Inside a robot hand's palm, one part carries fingers, thumb, drive and tendon pulleys; x runs toward the elbow from 68 mm behind the wrist axis on that side, y toward the little finger, and z up from the finger posts' feet (x/y in mm). M3 posts stand at -127.8/-22.3, -130.6/3.7, -123.5/24.4 and -105.8/39.8, each with a 2.5 mm stop pin 8 mm and a 3 mm anchor pin 18.7 mm behind it along its finger, the latter 4 mm to the side toward y 0 (the fingers lean 14, 2.5, -6.5 and -14.5° toward the thumb); 7 mm pulleys on M2 screws sit at z 11.8 on -43/-18.4, -70.7/-21.9, -81.6/-15.6, -97/-4.7, -97/11.8, -97/27.9 and -49.5/23.5, and their 0.6 mm tendon, pulled with 80 N, may go slack. A 22 mm wide heel block (M3, x -31.5 and -43.5, y ±6.5) and motor bracket (M2.5, x -51.5) sit at z 4, the thumb's fork at z 0 (M2.5, -84.8/-24.5 and -79.6/-28.5), and M2 cover screws pass at -130/-9.3, -124.5/13, -65/22 and -63/-28; the wrist brings up to 12 N m, for 100 hands yearly.

So many seats must agree with each other that I mill them into one piece of 7075 plate.

The base is 3 mm thick. Under the heel block it rises by 4.5 mm into a deck, with a 12 mm wide spine running on toward the fingers. A shared pocket 0.5 mm deep locates heel block and bracket and leaves 7 mm of metal. Over about 50 mm of width the wrist's moment gives 12 N m / 408 mm³ = 29 MPa there. Toward the finger posts only the 3 mm base is left, about 54 mm wide. The tendon bends it too: six runs to the first three fingers, each with 80 N and 14.7 mm above the base's middle, give 7.1 N m. Even with the wrist's full moment on top, that makes 19.1 N m / 81 mm³ = 236 MPa, against a yield of about 500 MPa.

Each pulley stands on a 6 mm boss. Round the side where the tendon wraps, the boss carries a lip 1 mm thick and 0.2 mm from the pulley's rim. A slack 0.6 mm tendon can't pass that gap.

Screws for posts, fork, block and bracket come from below and are countersunk, so the underside stays flat for the palm's cover. Stop and anchor pins are pressed in.

CAD program (FreeCAD, mm):

```python
"""Palm frame. Underside on z = 0, 3 mm below the posts' feet. It carries the finger roots, the thumb's fork, the tendon's pulleys on bosses, and in one seat heel block and motor bracket."""

import FreeCAD as App
import Part
from FreeCAD import Vector
from math import acos, atan2, copysign, cos, degrees, radians, sin, tan

PITCH = {2: 0.4, 2.5: 0.45, 3: 0.5, 4: 0.7, 5: 0.8, 6: 1}
CLEARANCE = {2: 2.4, 2.5: 2.9, 3: 3.4, 4: 4.5, 6: 6.6}
SUNK_HEAD = 2.24  # ISO 10642 head over thread diameter
M2_DEPTH = 6
PRESS = 0.02
HEEL_W = 22
HEEL_FEET = [(x, y) for x in (-31.5, -43.5) for y in (-6.5, 6.5)]
BALL_SCREWS = [(-130, -9.3), (-124.5, 13)]
HEEL_COVER_SCREWS = [(-65, 22), (-63, -28)]
COVER_SCREWS = BALL_SCREWS + HEEL_COVER_SCREWS
FRAME_T, FRAME_POCKET, RIB_H, PULLEY_BOSS = 3, 0.5, 4.5, 6
FRAME_PLAN = [(-27, -24, 1), (-27, 21.5, 1), (-66, 34, 5), (-103.5, 45.5, 3), (-109.5, 43, 2), (-112.5, 28, 3.2), (-127.5, 30, 3), (-127.5, 11, 3.2), (-137, 9.5, 3), (-134, -27, 3),
              (-103, -26, 2), (-96, -21.5, 3.2), (-76, -37, 2)]
RIB_PLAN = [(0, -40, 0), (0, 40, 0), (-58, 40, 0), (-58, 10, 3.2), (-86, 10, 4), (-86, -2, 4), (-58, -2, 3.2), (-58, -40, 0)]  # deck and spine
KNUCKLE_Z = -26.5
LONG = 32
MEDIUM = 28.5
SHORT = 22
FINGERS = {"index": (-150, -26.3, 14, LONG, MEDIUM, -10), "middle": (-153, 1.2, 2.5, LONG, LONG, 1),
           "ring": (-146, 25.5, -6.5, MEDIUM, MEDIUM, 5), "little": (-128, 44, -14.5, SHORT, SHORT, 10)}
BELLY_Z = -9
ROOM_W = 9
PULLEY_D = 7
PULLEY_R = 3.2
PULLEY_HUB = (3.4, 2.8)
PIN_D = 2
TIE_T = 3
BAND_PIN = (3.5, 5.4)
KNUCKLE_GUIDE = (-13.2, 1)
SPREAD_X = -22.5
SPREAD_ARM = 1.5
TAIL_L = 13
TAIL_T = 4
SPREAD_STOP_R = 8
SPREAD_STOP = (2.5, 6)
SPREAD_PULL = 35
HOOK = (PIN_D, 2.2)
ANCHOR = (3, 10)
THUMB_AT = (-93, -40.3, -29.8)
THUMB_SPLAY = 52
FORK_SCREWS = (-17.5, 3.3)
MOTOR_X = -54
BRACKET_T = 5
SPOOL_GAP = 0.5
SPOOL_GROOVES = (8.75, 2.25)
RISER_Y = 10.8
RETURN_X = -97
THUMB_CORNER = -30
HEEL_CORNER_Y = -22
KEEPER_GAP = 0.2
KEEPER_T = 1
STRAND_Y = (TIE_T + ROOM_W) / 4  # how far each run of the tendon lies from its digit's middle
TENDON_Z = KNUCKLE_Z + KNUCKLE_GUIDE[1] + PULLEY_R
PLATE_Z = KNUCKLE_Z + BELLY_Z
FRAME_Z, SEAT_Z = PLATE_Z - FRAME_T, PLATE_Z + RIB_H - FRAME_POCKET


def outline(corners):
    """A face through corners (u, v) or (u, v, radius)."""
    bends = []
    for i, (u, v, *radius) in enumerate(corners):
        corner = Vector(u, v, 0)
        if radius and radius[0]:
            r = radius[0]
            a, b = ((Vector(*c[:2]) - corner).normalize() for c in (corners[i - 1], corners[(i + 1) % len(corners)]))
            half_angle = a.getAngle(b) / 2
            reach = r / tan(half_angle)
            middle = corner + (a + b).normalize() * (r / sin(half_angle) - r)
            bends.append([corner + a * reach, middle, corner + b * reach])
        else:
            bends.append([corner])
    edges = []
    for i, bend in enumerate(bends):
        edges.append(Part.LineSegment(bends[i - 1][-1], bend[0]).toShape())
        if len(bend) == 3:
            edges.append(Part.Arc(*bend).toShape())
    return Part.Face(Part.Wire(edges))


def span(u0, u1, v0, v1, radius=0):
    return [(u0, v0, radius), (u1, v0, radius), (u1, v1, radius), (u0, v1, radius)]


def polar(radius, angle):
    return radius * cos(radians(angle)), radius * sin(radians(angle))


def at(x, y, z, angle=0):
    """A place turned by angle about z."""
    return App.Placement(Vector(x, y, z), App.Rotation(Vector(0, 0, 1), angle))


def turned(profile):
    """A turned piece about z from its half section of (diameter, z)."""
    points = [Vector(d / 2, 0, z) for d, z in profile]
    return Part.Face(Part.makePolygon(points + points[:1])).revolve(Vector(0, 0, 0), Vector(0, 0, 1), 360)


def tapped(d, depth):
    """The room of a blind thread under z = 0; its core hole runs three pitches further."""
    core, end = d - PITCH[d], depth + 3 * PITCH[d]
    return turned([(0, 0), (d, 0), (d, -depth), (core, -depth), (core, -end), (0, -end - 0.18 * core)])


def sunk(d, depth):
    """The room of a countersunk screw whose head ends at z = 0."""
    head, hole = SUNK_HEAD * d, CLEARANCE[d]
    return turned([(0, 1), (head, 1), (head, 0), (hole, (hole - head) / 2), (hole, -depth), (0, -depth)])


def arc_about_x(radius, angle):
    """Start, middle and end of an arc."""
    return [Vector(*polar(radius, k * angle / 2)) for k in (-1, 0, 1)]


def spread_pivot(spread):
    """A root's pivot lies beside the tendon's line, so the pull closes the fan; the elastic on its tail opens it."""
    return at(SPREAD_X, -copysign(SPREAD_ARM, spread), BELLY_Z)


KNUCKLES = [at(x, y, KNUCKLE_Z, 180 + fan) for x, y, fan, *_ in FINGERS.values()]
SPREADS = [row[5] for row in FINGERS.values()]
ROOTS = [k * spread_pivot(spread) for k, spread in zip(KNUCKLES, SPREADS)]
ROOT_BANDS = [root * at(-TAIL_L, 0, TAIL_T + HOOK[1] / 2, 180 - copysign(SPREAD_PULL, spread)) for root, spread in zip(ROOTS, SPREADS)]
SWING = at(*THUMB_AT, 180 + THUMB_SPLAY)
SPOOL_X = MOTOR_X + BRACKET_T + SPOOL_GAP


def in_plan(place, x=0, y=0):
    p = place.multVec(Vector(x, y, 0))
    return p.x, p.y


def strand(place, side):
    """The line, as position and direction, in which one run of the tendon leaves a digit for the palm."""
    return Vector(*in_plan(place, 0, side * STRAND_Y)), place.Rotation.multVec(Vector(-1, 0, 0))


def crossing(a, b):
    (p, u), (q, v) = a, b
    return p + u * ((q - p).cross(v).z / u.cross(v).z)


def wrap_at(before, corner, after):
    """The middle and the angle of the tendon's wrap at that corner."""
    a, b = ((corner - p).normalize() for p in (before, after))
    return degrees(atan2((a + b).y, (a + b).x)), 180 - degrees(a.getAngle(b))


def corner_pulley(before, corner, after):
    """The centre of the pulley that leads the tendon round that corner, and its wrap."""
    a, b = ((p - corner).normalize() for p in (before, after))
    centre = corner + (a + b) * (PULLEY_R / abs(a.cross(b).z))
    return (centre.x, centre.y), wrap_at(before, corner, after)


def palm_pulleys():
    """In the tendon's order: two before the thumb, one after each digit."""
    level = lambda x: (Vector(x, 0, 0), Vector(0, 1, 0))
    heel, bend = Vector(RISERS[0][0], HEEL_CORNER_Y, 0), Vector(*in_plan(SWING, THUMB_CORNER, STRAND_Y))
    thumb, index, little = strand(SWING, -1), strand(KNUCKLES[0], 1), strand(KNUCKLES[3], -1)
    returns = [(crossing(strand(a, -1), level(RETURN_X)) + crossing(strand(b, 1), level(RETURN_X))) * 0.5 for a, b in zip(KNUCKLES, KNUCKLES[1:])]
    return [corner_pulley(Vector(*RISERS[0]), heel, bend), corner_pulley(heel, bend, strand(SWING, 1)[0]),
            corner_pulley(thumb[0], crossing(thumb, index), index[0]),
            *(((p.x, p.y), wrap_at(strand(a, -1)[0], p, strand(b, 1)[0])) for p, a, b in zip(returns, KNUCKLES, KNUCKLES[1:])),
            corner_pulley(little[0], crossing(little, level(RISERS[1][0])), Vector(*RISERS[1]))]


RISERS = [(SPOOL_X + z, side * RISER_Y) for z, side in zip(SPOOL_GROOVES, (-1, 1))]
(PALM_PULLEYS, PALM_WRAPS), BOSS_Z = zip(*palm_pulleys()), TENDON_Z - PULLEY_HUB[1] / 2
POST_FEET, STOP_FEET = [in_plan(root) for root in ROOTS], [in_plan(root, -SPREAD_STOP_R) for root in ROOTS]
ANCHOR_FEET = [in_plan(band, 2 * BAND_PIN[0]) for band in ROOT_BANDS]
FORK_FEET = [(FORK_SCREWS[0], side * FORK_SCREWS[1]) for side in (-1, 1)]
THUMB_FEET, BRACKET_FEET = [in_plan(SWING, *p) for p in FORK_FEET], [(MOTOR_X + BRACKET_T / 2, y) for _, y in HEEL_FEET[:2]]


def pulley_boss(d, height, middle, wrap):
    """Its seat lies on z = 0. Over the wrap a lip stands closer to the pulley's rim than the tendon is thick, and keeps a slack tendon in the groove."""
    outer = PULLEY_D / 2 + KEEPER_GAP + KEEPER_T
    radius = outer - KEEPER_T / 2
    front, back = arc_about_x(outer, wrap), arc_about_x(-d / 2, 360 - wrap - 2 * degrees(acos(d / 2 / outer)))
    seat = Part.Face(Part.Wire([Part.Arc(*front).toShape(), Part.LineSegment(front[2], back[0]).toShape(),
                                Part.Arc(*back).toShape(), Part.LineSegment(back[2], front[0]).toShape()]))
    sweep = wrap - degrees(KEEPER_T / radius)
    outside, inside = arc_about_x(outer, sweep), arc_about_x(outer - KEEPER_T, sweep)
    tips = [Vector(*polar(radius, side * sweep / 2)) + Vector(*polar(KEEPER_T / 2, side * (sweep / 2 + 90))) for side in (-1, 1)]
    lip = Part.Face(Part.Wire([Part.Arc(*outside).toShape(), Part.Arc(outside[2], tips[1], inside[2]).toShape(),
                               Part.Arc(*inside[::-1]).toShape(), Part.Arc(inside[0], tips[0], outside[0]).toShape()]))
    boss = seat.extrude(Vector(0, 0, -height)).fuse(lip.extrude(Vector(0, 0, PULLEY_HUB[1]))).removeSplitter()
    return boss.rotated(Vector(0, 0, 0), Vector(0, 0, 1), middle)


half = HEEL_W / 2 + 0.05
bosses = [pulley_boss(PULLEY_BOSS, BOSS_Z - PLATE_Z, *wrap).translated(Vector(*p, BOSS_Z - FRAME_Z)) for p, wrap in zip(PALM_PULLEYS, PALM_WRAPS)]

plan = outline(FRAME_PLAN)
ribs = plan.extrude(Vector(0, 0, FRAME_T + RIB_H)).common(outline(RIB_PLAN).extrude(Vector(0, 0, FRAME_T + RIB_H)))
frame = plan.extrude(Vector(0, 0, FRAME_T)).fuse(ribs).removeSplitter()
seat = outline(span(MOTOR_X - 2.4, 0, -half, half, 2.2)).extrude(Vector(0, 0, RIB_H))
frame = frame.cut(seat.translated(Vector(0, 0, SEAT_Z - FRAME_Z)))
frame = frame.multiFuse(bosses).removeSplitter()

rooms = [tapped(2, M2_DEPTH).translated(Vector(*p, BOSS_Z - FRAME_Z)) for p in PALM_PULLEYS]
for d, places in ((2.5, THUMB_FEET + BRACKET_FEET), (3, HEEL_FEET + POST_FEET)):
    screw = sunk(d, FRAME_T + RIB_H).rotated(Vector(0, 0, 0), Vector(1, 0, 0), 180)
    rooms += [screw.translated(Vector(*p, 0)) for p in places]
for d, places in ((CLEARANCE[2], COVER_SCREWS), (SPREAD_STOP[0] - PRESS, STOP_FEET), (ANCHOR[0] - PRESS, ANCHOR_FEET)):
    rooms += [Part.makeCylinder(d / 2, 30, Vector(*p, -5)) for p in places]
frame = frame.cut(rooms)

result = frame
Part.show(result)
```
